Under the hollow waist of a robot, two of these parts hold the cable harness on the turning axis, so that the twist of ±170° above never reaches the plugs below. With the waist axis as origin and z = 0 at their mid-height, the harness is a round bundle 18.4 mm across, of nine soft lines of 4 to 6 mm; two standoffs with M5 threads end at z = +6 at (38, 24) and (−38, 24), and a motor takes the room beyond y = −35. They must go on after the harness is in place, with 800 needed a year, inside a clean, dry housing.

The two standoffs mirror each other about the harness, so one shape can serve as both jaws if it is turned over about y. PA12 printed from powder needs no mould for 800 a year, and tumbling smooths it for the cable jackets.

Each jaw has half of an 18 mm bore, which squeezes the bundle by 0.4 mm. The bore's mouths are rounded to 2 mm, because the lines flex there. A slit of 0.6 mm stays between the jaws, so the screws press on the harness and not on plastic.

An arm runs out to the standoff. Its hole is a slot, 5.5 mm wide with 1.2 mm between its end centres, so the jaw can slide as it is drawn shut. Two M4 screws cross the slit at y = ±14. Their hexagonal pockets, 7.3 mm across flats, hold a nut in one jaw and take a screw's head in the other. The jaw is 12 mm high, with 5 mm of material behind the bore.

The part in CadQuery (millimetres):

```python
"""Waist clamp. One of two jaws. Its arm slides on the standoff, so that the screws across the slit can draw it shut."""

import math
import cadquery as cq

CLEARANCE = {3: 3.4, 4: 4.5, 5: 5.5, 6: 6.6, 8: 9}

BUNDLE_D = 18
WAIST_SPACERS = [(38, 24), (-38, 24)]
WAIST_JAW = (14, 39, 12)
WAIST_SLIT = 0.6
WAIST_BOLT_Y = 14
NUT_POCKET = (7.3, 3.2)  # across flats and depth, for an M4 nut or a head

(thick, width, high), (x, y) = WAIST_JAW, WAIST_SPACERS[0]
near, far, end = width / 2, 2 * y - width / 2 + 2, x + 7
inner = WAIST_SLIT / 2
bore_y = math.sqrt((BUNDLE_D / 2) ** 2 - inner**2)  # where the bundle's bore meets the slit

part = (
    cq.Workplane("XY")
    .moveTo(inner, -near)
    .lineTo(thick, -near)
    .lineTo(thick, near)
    .lineTo(end, near)
    .lineTo(end, far)
    .lineTo(inner, far)
    .lineTo(inner, bore_y)
    .threePointArc((BUNDLE_D / 2, 0), (inner, -bore_y))
    .close()
    .extrude(high / 2, both=True)
    .edges("%CIRCLE")
    .fillet(2)
)

slot = (
    cq.Workplane("XY")
    .center(x, y)
    .slot2D(2 * WAIST_SLIT + CLEARANCE[5], CLEARANCE[5])
    .extrude(high, both=True)
)

bolt_face = cq.Workplane("YZ", origin=(thick, 0, 0))
bolts = [(WAIST_BOLT_Y, 0), (-WAIST_BOLT_Y, 0)]

result = (
    part.cut(slot)
    .copyWorkplane(bolt_face)
    .pushPoints(bolts)
    .hole(CLEARANCE[4])
    .copyWorkplane(bolt_face)
    .pushPoints(bolts)
    .polygon(6, NUT_POCKET[0], circumscribed=True)
    .cutBlind(-NUT_POCKET[1])
)
```
